Two steel roof hoops stand one behind the other in a patrol vehicle. A pair of these parts links them and carries the sensor plate.

- The hoops are 25 mm square tube, with 415 mm clear between them and their top at 1,080 mm above ground. The part is welded to both.
- The sensor plate is 6 mm aluminium with tapped M6 holes. It lies on the part, level with the hoops' top.
- Each part takes two of its screws, 240 mm apart and central. They must come from below, since the sensors cover the plate.
- Plate and sensors weigh about 10 kg; allow three times that for shocks.
- Headroom below is needed for equipment, so nothing may reach lower than 1,050 mm.
- 80 a year.

The hoops' own tube, 25 × 25 × 1.5 in S235, is the natural choice: it lies flush with them at the top, stays 5 mm above the limit below and welds without a step. It is sawn square to 415 mm.

The screws must enter from below and still clamp a plate on top. A long screw through both walls would squeeze the tube. Instead, the top wall has a 6.8 mm hole and the bottom wall a 12 mm hole right under it. An M6 cap screw with its 10 mm head passes the lower hole and clamps only the 1.5 mm top wall to the plate, so a short M6 × 8 will do.

A threefold load puts 74 N on each screw point, 87.5 mm from the end: 6.4 N m, or about 10 MPa at the holes. The size therefore follows from the hoops and not from strength.

The model, in CadQuery:

```python
"""Hoop tie. It lies along x with z up; the origin is the tube's middle, 1067.5 above ground."""

import cadquery as cq

LEFT, RIGHT = -1, 1
SIDES = (LEFT, RIGHT)
HOOP_X = (-250, 190)
HOOP_TUBE = (25, 1.5, 3)
TIE_SCREWS = 240


def tube(section, length):
    size, wall, corner = section
    inner = size - 2 * wall
    bore = cq.Workplane().box(length, inner, inner).edges("|X").fillet(corner - wall)
    return cq.Workplane().box(length, size, size).edges("|X").fillet(corner).cut(bore)


length = HOOP_X[1] - HOOP_X[0] - HOOP_TUBE[0]
holes = [(end * TIE_SCREWS / 2, wall, d) for end in SIDES for wall, d in ((1, 6.8), (-1, 12))]
section = HOOP_TUBE

result = tube(section, length)
for x, wall, d in holes:
    drill = (
        cq.Workplane("XY", origin=(x, 0, wall * section[0] / 2))
        .circle(d / 2)
        .extrude(2 * section[1], both=True)
    )
    result = result.cut(drill)
```
